- 2,400 are needed a year, four to a slide. Each holds a plastic liner that runs on a round track, and carries one corner of the table.
- Datum: the track's axis at the housing's middle; x along the track, y outward, z up.
- Liner: 12.6 mm outside, 27.6 long, open for 75° downward and inward. A key on top, 4.9 x 7.6 mm, stands 0.8 mm out and must be caught.
- Table: rests at z 9. M6 screws come down at x ±8, y 10; one holds the table and the other the customer's load.
- A land under the table reaches y -9.9. The table ends at x 14.5 and y 17.
- Rail: fills the space below z -3.5 and inward of y -0.5.
- Load: 500 N down, with some lift when the load overhangs.
- Dry and dusty.

At 2,400 a year a die-casting tool pays, and zinc casts this shape with little left to cut. The body is 28.4 x 26 x 18 mm, with 1° of draft. It ends 0.3 mm short of the table's end, so the table meets the stops first.

Slides core the bore, which is then finished to 12.6 mm right through. The top is milled and the M6 holes tapped. Both threads run the housing's full height, so the customer's screw gets as good a hold as ours. They pass the bore with only 0.7 mm between, the thinnest place in the part.

The lower inner corner is cut away, 0.7 mm clear of the rail's floor and 1.4 mm clear of its side. The jaw that remains outside lets the liner hold the track against lift. A window in the top, about 5.1 x 8.1 mm at its narrow end, catches the key. A 15.5 mm deep pocket between the screw holes takes out the thick metal there.

The model, in FreeCAD:

```python
"""Bearing housing."""

import math
import FreeCAD as App
import Part
from FreeCAD import Vector

HOLE_Y = 47  # from the slide's middle to the M6 screws, 94 apart across the table
LEAD_IN = 0.5
TRACK_Y = 37
CARRIAGE_SCREW = 6
HOUSING_L, HOUSING_H, HOUSING_IN, HOUSING_OUT = 28.4, 18, 9.5, 16.5  # it ends short of the plate, which is the stop
HOUSING_PITCH = 16
HOUSING_BORE = 12.6
HOUSING_R, HOUSING_MOUTH, DRAFT, CORE_DRAFT = 0.8, 0.4, 1, 2
LIP_Z, JAW_Y = -2.8, 0.8  # the opening that clears the rail's floor and side
WINDOW_L, WINDOW_W = 5, 8  # takes the liner's key
CORE_OUT, CORE_OUT_Y, CORE_OUT_DEPTH = (7, 7.6), 10.7, 15.5
HOUSING_HOLE_Y = HOLE_Y - TRACK_Y


def tan(degrees):
    return math.tan(math.radians(degrees))


def rounded(length, width, r, y, z):
    """A rectangle with round corners, centred on x = 0 and y, at height z."""
    a, b = length / 2 - r, width / 2 - r
    arcs = [
        Part.makeCircle(r, Vector(sx * a, y + sy * b, z), Vector(0, 0, 1), start, start + 90)
        for sx, sy, start in ((1, 1, 0), (-1, 1, 90), (-1, -1, 180), (1, -1, 270))
    ]
    edges = []
    for arc, following in zip(arcs, arcs[1:] + arcs[:1]):
        edges += [arc, Part.LineSegment(arc.Vertexes[-1].Point, following.Vertexes[0].Point).toShape()]
    return Part.Wire(edges)


def drafted(length, width, r, y, z, height, draft):
    """A rounded block from z over this height (down if negative), narrowing by the draft, or widening if that is negative."""
    inset = abs(height) * tan(draft)
    near = rounded(length, width, r, y, z)
    far = rounded(length - 2 * inset, width - 2 * inset, r - inset, y, z + height)
    return Part.makeLoft([near, far], True, True)


def housing_blank():
    """The die-cast body without its bore and holes."""
    top = HOUSING_H / 2
    blank = drafted(HOUSING_L, HOUSING_IN + HOUSING_OUT, HOUSING_R, (HOUSING_OUT - HOUSING_IN) / 2, top, -HOUSING_H, DRAFT)

    outline = [
        (JAW_Y, LIP_Z),
        (-HOUSING_OUT, LIP_Z),
        (-HOUSING_OUT, LIP_Z - top),
        (JAW_Y + top * tan(CORE_DRAFT), LIP_Z - top),
    ]
    points = [Vector(-HOUSING_L, y, z) for y, z in outline]
    jaw = Part.Face(Part.makePolygon(points + points[:1])).extrude(Vector(2 * HOUSING_L, 0, 0))

    floor = top - CORE_OUT_DEPTH
    length, width = [size - 2 * CORE_OUT_DEPTH * tan(CORE_DRAFT) for size in CORE_OUT]
    core = drafted(length, width, HOUSING_R, CORE_OUT_Y, floor, HOUSING_H, -CORE_DRAFT)
    core = core.makeFillet(LEAD_IN, [e for e in core.Edges if abs(e.CenterOfMass.z - floor) < 0.001])

    window = drafted(WINDOW_L, WINDOW_W, LEAD_IN, 0, HOUSING_BORE / 4, top, -CORE_DRAFT)
    return blank.cut(jaw).cut(core).cut(window)


housing = housing_blank()

# the bore, with a chamfered mouth at each end
end, r = HOUSING_L / 2, HOUSING_BORE / 2
outline = [
    (-end, 0),
    (-end, r + HOUSING_MOUTH),
    (-end + HOUSING_MOUTH, r),
    (end - HOUSING_MOUTH, r),
    (end, r + HOUSING_MOUTH),
    (end, 0),
]
points = [Vector(x, 0, -radius) for x, radius in outline]
bore = Part.Face(Part.makePolygon(points + points[:1])).revolve(Vector(0, 0, 0), Vector(1, 0, 0), 360)
housing = housing.cut(bore)

for side in (1, -1):
    at = Vector(side * HOUSING_PITCH / 2, HOUSING_HOLE_Y, -HOUSING_H)
    housing = housing.cut(Part.makeCylinder(CARRIAGE_SCREW / 2, 2 * HOUSING_H, at))

result = housing
Part.show(result)
```
